The roof of this racing quadcopter carries the battery and ties eight M3 columns together. With the frame's centre as datum, y forward, the columns stand at x ±14.7, y 78.5, 32 and -29.3, and at x ±11, y -90.5.

A 230 g battery is strapped on top, its middle about 28 mm behind the centre; at 9 g it presses with 20 N. Its lead comes down at the tail and must be tied so that a tug does not reach the solder joints. An action camera mount sits over the front four columns. Below the nose, a flight camera at y 70.5 looks forward and tilts up.

Propellers of 127 mm turn at about this height around (±85.5, ±77). Weight matters. Plan for 300 a year without tooling; the shop has no carbon-fibre sheet.

The battery's weight decides the section. If all 20 N fell midway between two column pairs 61.2 mm apart, the moment would be 306 N·mm. On the 18 mm of sheet beside the rear window, 2 mm thick, that is 26 MPa. Phenolic laminate takes about 100 MPa in bending, so I rout the plate from 2 mm sheet.

It is 180 mm long and at most 37 mm wide, which leaves over 3 mm to the propeller discs. Four windows, 13.6 mm wide, save weight along the middle, where no column stands.

A V notch in the nose gives the tilted flight camera a gap to look through. The tail is forked: the battery lead drops through the opening, and a slot 1.8 mm wide in each tongue takes a tie round the lead.

The model, in CadQuery:

```python
"""Top plate."""

import math

import cadquery as cq

TOP_T = 2
COLUMN_X, TAIL_X = 14.7, 11
NOSE_Y, FRONT_Y, MIDDLE_Y, TAIL_Y = 78.5, 32, -29.3, -90.5
M3_CLEAR = 3.2
TOP_W, LUG_W, TOP_REAR_W = 33, 36, 31.6
TOP_NOSE = [(0, 65, 4), (13.5, 84.5, 3.5), (18.4, 80.5, 3), (LUG_W / 2, 73, 2), (TOP_W / 2, 71, 2), (TOP_W / 2, 55, 2), (LUG_W / 2, 53, 2)]  # right half, from the notch's root
TOP_SIDE = [(LUG_W / 2, 19.5, 2), (TOP_W / 2, 17.5, 2), (TOP_W / 2, -22, 2), (17.6, -24, 2), (17.6, -35, 2), (TOP_REAR_W / 2, -38, 2),
            (TOP_REAR_W / 2, -80, 2), (16.5, -81.5, 2), (16.5, -87, 2)]
TOP_FORK = [(11, -97, 1.5), (7.5, -96.5, 1.5), (6, -91.5, 2), (2.4, -86.8, 1), (2.4, -81.5, 0.8), (3.7, -80.4, 0.8), (7.6, -85.6, 0.8),
            (7.6, -79.3, 1), (0, -69.6, 2)]
TIE_SLOT, TIE_SLOT_W = ((4.3, -85.1), (5.5, -86.7)), 1.8
DECK_WINDOW_W, DECK_WINDOW_R = 13.6, 1.5
DECK_WINDOWS = [(8.6, -4.8), (-9.8, -23.2), (-36.7, -64)]  # from and to, along y
NOSE_WINDOW = (40.3, 13)
COLUMNS = [(side * x, y) for x, y in ((COLUMN_X, NOSE_Y), (COLUMN_X, FRONT_Y), (COLUMN_X, MIDDLE_Y), (TAIL_X, TAIL_Y)) for side in (1, -1)]


def left_too(corners):
    """A right half and its mirror image."""
    return corners + [(-x, y, r) for x, y, r in reversed(corners) if x]


def outline(corners):
    """A sketch through corners (x, y, radius)."""
    points = [(x, y) for x, y, _ in reversed(corners)]  # counterclockwise
    sketch = cq.Sketch().polygon(points + points[:1])
    for x, y, r in corners:
        sketch = sketch.reset().vertices(cq.selectors.NearestToPointSelector((x, y, 0))).fillet(r)
    return sketch.reset()


plate = cq.Workplane("XY").placeSketch(outline(left_too(TOP_NOSE + TOP_SIDE + TOP_FORK))).extrude(TOP_T)

for front, rear in [NOSE_WINDOW, *DECK_WINDOWS]:
    window = (
        cq.Workplane("XY")
        .center(0, (front + rear) / 2)
        .rect(DECK_WINDOW_W, front - rear)
        .extrude(TOP_T)
        .edges("|Z")
        .fillet(DECK_WINDOW_R)
    )
    plate = plate.cut(window)

(x0, y0), (x1, y1) = TIE_SLOT
slot_length = math.hypot(x1 - x0, y1 - y0) + TIE_SLOT_W
slot_angle = math.degrees(math.atan2(y1 - y0, x1 - x0))
for side in (1, -1):  # for a tie round the battery lead
    slot = (
        cq.Workplane("XY")
        .center(side * (x0 + x1) / 2, (y0 + y1) / 2)
        .slot2D(slot_length, TIE_SLOT_W, side * slot_angle)
        .extrude(TOP_T)
    )
    plate = plate.cut(slot)

plate = plate.cut(cq.Workplane("XY").pushPoints(COLUMNS).circle(M3_CLEAR / 2).extrude(TOP_T))

result = plate
```
